A drill turns a jack's screw through a universal joint some way in front of it. This part bridges the distance. All positions are from the joint's centre.

- Joint end: a socket of 8.1 mm bore, with its floor at 30 mm and its mouth at 46 mm. A 3 mm spring pin crosses it at 38 mm and drives the part.
- Drill end: a keyless three-jaw chuck for 1 to 10 mm. Its jaws begin at 238 mm, and the free depth ends at 276 mm.
- Torque: 0.5 N·m in both directions, limited by the drill's clutch.
- Speed: 200 rpm.
- It must come out of the chuck for service.
- One a year; it works in the open.

Socket and chuck both accept plain 8 mm round bar, so nothing needs turning down. I saw 244 mm off a C45 bar, break both edges by 0.5 mm so they enter easily, and drill one 3 mm cross hole 8 mm from the end.

The rod bottoms in the socket at 30 mm and ends at 274 mm, 2 mm short of the chuck's free depth. The jaws therefore hold 36 mm of it, and it cannot jam against the bottom.

Twisting is no issue: 16 × 0.5 N·m / (π × 8³ mm³) gives 5 MPa in the solid rod, and even three times that at the pin hole is small. The chuck end stays round and smooth, so opening the jaws frees it. Bare C45 would rust in the open and could stick there, so I have the finished rod blackened and oiled, and it gets fresh oil at each service.

The model, in CadQuery:

```python
"""Drive rod. Its origin is the middle of its end face in the socket, 30 mm from the joint's centre; z runs toward the chuck."""

import cadquery as cq

CHAMFER = 0.5
CROSS_PIN_D = 3
YOKE_SEAT = 16
ROD_D = 8
ROD_END = 274
ROD_SLEEVE_L = 46

ROD_START = ROD_SLEEVE_L - YOKE_SEAT

rod = (
    cq.Workplane("XY")
    .circle(ROD_D / 2)
    .extrude(ROD_END - ROD_START)
    .edges("%CIRCLE")
    .chamfer(CHAMFER)
)

cross_pin_bore = (
    cq.Workplane("YZ", origin=(-ROD_D, 0, YOKE_SEAT / 2))
    .circle(CROSS_PIN_D / 2)
    .extrude(2 * ROD_D)
)

result = rod.cut(cross_pin_bore)
```
